A servo that turns a robot arm about its upright axis has to be held, output upward, on a flat 5 mm aluminium base plate that can be drilled and reached from below. With the output axis as datum, the case is 33.5 mm wide, runs from x = 13.75 to -44.75 and stands 44 mm high, with its lower end 4 mm above the plate; each side has four M2.5 holes, threaded for only 3 mm and 3.5 mm deep, at x = -5 and -37, 18 and 34 mm above the plate, and a cable socket 10 mm long and 4 high at x = -36, 9 mm above the plate, where a plug must go in. The servo gives up to 10.6 N·m when blocked and no side load, a round housing of 119 mm bore encloses everything, and 100 are needed a year.

All the load is torque, and the case offers threads in both sides, so a U of thin sheet that clasps it is enough. I use 2 mm 5052 aluminium, laser-cut and folded over a mandrel, then anodised. The sheet and its 2 mm inside bend radius together set the case 4 mm above the plate.

At stall each cheek takes 10,600 / 33.5 = 316 N, shared by four screws. M2.5 × 5 screws go 2.9 mm into the 3 mm threads, and 3 mm once they have drawn the cheeks onto the case. The holes run on to 3.5 mm, so they can't bottom, but no longer screw may be used. Until they are tightened, the cheeks stand 0.1 mm off the case a side.

Each cheek rises from a bend that ends at x = -27, then reaches back over the socket to the rear screws. That leaves about 4 mm beside the socket and 3 mm above it for the plug.

The floor runs on as a 24 mm wide tongue to x = -56 and 36, inside the housing. Four self-clinching M3 nuts in it take screws from below, about 66 N each at stall.

CAD program (build123d, mm):

```python
"""Waist mount."""

from build123d import *

CLEAR = {2: 2.2, 2.5: 2.8, 3: 3.4, 4: 4.5, 5: 5.5}
CLINCH_HOLE = {3: 4.2, 5: 6.4}
BRACKET_PLAY = 0.1
LARGE = dict(width=33.5, length=58.5, depth=44, nose=13.75, corner=3, seams=(10, 34), horn=26, horn_t=2.6, boss=10, boss_h=3.5, shaft=12, circle=22, horn_m=2.5,
             side_x=(-5, -37), side_depth=(14, 30), socket=(-36, 39))  # XM540
THIN = 2
THIN_R = 2
MOUNT_BEND, MOUNT_FLOOR, MOUNT_TONGUE, MOUNT_SCREW_X, MOUNT_SCREW_Y = (-27, 8), (-56, 36), 12, (-50, 30), 6  # waist servo mount
BRACKET_RIM = 4  # from a case screw to a bracket's edge


def outline(points, plane=Plane.XY):
    """A polygon; a third number rounds that corner."""
    with BuildSketch(plane) as sketch:
        Polygon(*[p[:2] for p in points], align=None)
        for p in points:
            if len(p) > 2 and p[2]:
                fillet(sketch.vertices().sort_by_distance((p[0], p[1], 0))[0], p[2])
    return sketch.sketch


def panel(u0, u1, v0, v1, plane=Plane.XY, r=0):
    return outline([(u0, v0, r), (u1, v0, r), (u1, v1, r), (u0, v1, r)], plane)


def discs(points, d, plane=Plane.XY):
    with BuildSketch(plane) as sketch:
        with Locations(*points):
            Circle(d / 2)
    return sketch.sketch


def across(y):
    """The (x, z) plane at y; its normal is -y."""
    return Plane.XZ.offset(-y)


SIDES = (1, -1)
MOUNT_SCREWS = [(x, s * MOUNT_SCREW_Y) for x in MOUNT_SCREW_X for s in SIDES]


def folded(web, cheek, half, bend, t, r, second=None):
    """A U of sheet. The web's inside is z = 0; the cheeks, drawn in (x, z), stand at y = +-half (second: the one at -y, if it differs); the bends run over x = bend."""
    with BuildPart() as bracket:
        with BuildSketch(Plane.YZ.offset(bend[0])):
            add(panel(-half - t, half + t, -t, 4 * (r + t), r=r + t))
            add(panel(-half, half, 0, 4 * (r + t), r=r), mode=Mode.SUBTRACT)
            add(panel(-2 * half, 2 * half, -2 * t, r), mode=Mode.INTERSECT)
            add(panel(r - half, half - r, -2 * t, r), mode=Mode.SUBTRACT)
        extrude(amount=bend[1] - bend[0])
        extrude(web, -t)
        extrude(across(half + t) * cheek, t)
        extrude(across(-half) * (second or cheek), t)
    return bracket.part


def flag_cheek(bend, holes, clear_z):
    """A cheek that rises from its bend and reaches toward -x to the case screws, past the bus socket."""
    low, top = min(x for x, z in holes) - BRACKET_RIM, max(z for x, z in holes) + BRACKET_RIM
    nose = max(x for x, z in holes) + BRACKET_RIM
    with BuildSketch() as cheek:
        add(outline([(bend[0], THIN_R), (bend[1], THIN_R), (bend[1], clear_z, 4), (nose, top, 3), (low, top, 3), (low, clear_z, 3), (bend[0], clear_z, 2)]))
        add(discs(holes, CLEAR[2.5]), mode=Mode.SUBTRACT)
    return cheek.sketch


def waist_mount_sheet():
    half = LARGE["width"] / 2 + BRACKET_PLAY
    holes = [(x, THIN_R + LARGE["depth"] - deep) for x in LARGE["side_x"] for deep in LARGE["side_depth"]]
    with BuildSketch() as web:
        add(panel(*MOUNT_BEND, THIN_R - half, half - THIN_R))
        add(panel(*MOUNT_FLOOR, -MOUNT_TONGUE, MOUNT_TONGUE, r=4))
        add(discs(MOUNT_SCREWS, CLINCH_HOLE[3]), mode=Mode.SUBTRACT)
    return dict(web=web.sketch, cheek=flag_cheek(MOUNT_BEND, holes, holes[1][1] - BRACKET_RIM), half=half, bend=MOUNT_BEND, t=THIN, r=THIN_R)


result = folded(**waist_mount_sheet())
```
